Behind a cleaning robot's wheels, this part joins the squeegee to the pivot it swings on, and carries the squeegee's support casters and suction pipe. Positions are (behind the pivot, to each side), in mm.

- Pivot: M6 screw at (0, 0); a bushed saddle turns on the upper face.
- Swing stop: M6 screw at (−57, 0). Centring buffer: M4 stud at (−28, 0).
- Squeegee: its flat top lies against the underside, held by M5 bolts at (29, 76) that cleaners undo by hand. Its suction opening, 20 long and 30 wide, has its middle at (39, 0).
- Casters: M8 stems at (−15, 92), with a nut above and below for levelling.
- Suction: a steel elbow, 28 outside and 25 bore, welded on at (35, 0).
- Load: weight and suction press down with 165 N; on uneven floors one caster may take it all.
- Dirty water, detergent. 2,000 a year.

Everything here bolts to one level, so a flat plate is the simplest link: 304 stainless, 3 mm, laser-cut and tumbled. The elbow is welded on before powder coating.

The outline joins the holes and leaves the rest away: a narrow nose for the stop screw, a lobe round each caster stem, and a broad rear edge over the squeegee. It is about 120 mm long and 208 wide, with 5 mm corners.

The worst section runs fore and aft through the middle, where the four holes leave 77 of the plate's 119.5. One caster with all 165 N bends it with 165 × 92 = 15.2 N m; on 77 × 3²/6 = 115.5 mm³ that is 131 MPa, about 64% of 304's yield of 205 MPa.

The suction hole is 25 mm, the elbow's own bore, so no step between them catches dirt. The squeegee's opening starts 6.5 mm behind the hole's front edge; dirt can settle on that ledge, which is wiped when the squeegee is off. The bolt holes are 6 mm for M5, which lets the squeegee drop on easily. The stem holes are 8.4 mm.

The model, in CadQuery:

```python
"""Squeegee plate. x runs rearward from the robot's drive axle, so the pivot is at x = 106; z = 0 is the underside."""

import math
import cadquery as cq

PLATE_T = 3
SQUEEGEE_X = 167
SQUEEGEE_R = 790
SQUEEGEE_DEEP = 42
ARC_X = SQUEEGEE_X - SQUEEGEE_R
HAND_NUT_Y = 76
HAND_NUT_AHEAD = 7
SUPPORT_AT = (91, 92)
SUPPORT_STEM = (8, 38)
SWING_X = 106
BUFFER_X = 78
SWING_STOP_X = 49
PIPE_D = 28
PIPE_WALL = 1.5
ELBOW_X = 141


def both_sides(half):
    """A plan from its right half."""
    return [(x, -y) for x, y in reversed(half)] + list(half)


def on_arc(radius, y):
    return ARC_X + math.sqrt(radius ** 2 - y ** 2), y


MID_R = SQUEEGEE_R - SQUEEGEE_DEEP / 2
HAND_NUT_HOLES = both_sides([on_arc(MID_R - HAND_NUT_AHEAD, HAND_NUT_Y)])

nut_x, (x, y) = HAND_NUT_HOLES[0][0], SUPPORT_AT
plan = both_sides([(SWING_STOP_X - 11, 14), (x + 4, 40), (x - 12, y - 12), (x - 12, y + 12), (nut_x + 11, HAND_NUT_Y + 20), (ELBOW_X + 16.5, 20)])
plate = cq.Workplane("XY").polyline(plan).close().extrude(PLATE_T).edges("|Z").fillet(5)
for d, spots in (
    (6.6, [(SWING_X, 0), (SWING_STOP_X, 0)]),
    (6, HAND_NUT_HOLES),
    (SUPPORT_STEM[0] + 0.4, both_sides([SUPPORT_AT])),
    (4.3, [(BUFFER_X, 0)]),
    (PIPE_D - 2 * PIPE_WALL, [(ELBOW_X, 0)]),
):
    plate = plate.faces(">Z").workplane(origin=(0, 0, PLATE_T)).pushPoints(spots).hole(d)

result = plate
```
